- Lets warm air out of a gearbox into a breather hose.
- Sits in a steel lid 4 mm thick, in a reamed 8 mm hole. The lid's inner face is the datum.
- Nothing may stand proud inside, where the shift parts move.
- Hose: nitrile rubber, 7 mm bore, 12 mm outside, pushed on by hand and held without a clamp. Its end should rest clear of the lid.
- Pressure is slight, 0.1 bar at most; the air carries oil mist.
- It must stay tight in the lid while the hose is pulled on and off.
- −20 to 90 °C, with rain and mud round its foot.
- 50,000 a year.

All its shapes are round about one axis, so it is turned from bar in free-cutting steel, 11SMnPb30, and zinc plated.

The stem is 8.05 mm for the 8 mm hole, a press fit, and exactly 4 mm long, so it ends flush inside the lid. Its end is tapered to start straight. A 10 mm collar, 1.5 mm thick, stops it at the right depth and keeps the hose's end off the lid.

Above the collar the neck is 7.3 mm, which stretches the 7 mm hose by 4 %. Near the tip a barb steps out to 8.1 mm. Its sharp back edge holds the hose without a clamp, and its long taper lets the hose slide on. The whole piece is 16 mm long.

A 4 mm bore goes right through. It passes the little air that warming drives out and leaves at least 1.3 mm of wall at the tip.

The part in CadQuery (millimetres):

```python
"""Nipple."""

import cadquery as cq

LID_T = 4
NIPPLE_D = 8
NIPPLE_L = 16
HOSE_BORE = 7


def nipple_profile():
    r, barb = NIPPLE_D / 2 + 0.025, 1.04 * HOSE_BORE / 2
    return [
        (r - 0.3, 0),
        (r, 0.5),
        (r, LID_T),
        (5, LID_T),
        (5, LID_T + 1.5),
        (barb, LID_T + 1.5),
        (barb, NIPPLE_L - 4),
        (barb + 0.4, NIPPLE_L - 4),
        (barb - 0.3, NIPPLE_L),
    ]


profile = [(2, 0), *nipple_profile(), (2, NIPPLE_L)]

result = (
    cq.Workplane("XZ")
    .polyline(profile)
    .close()
    .revolve(360, (0, 0, 0), (0, 1, 0))
)
```
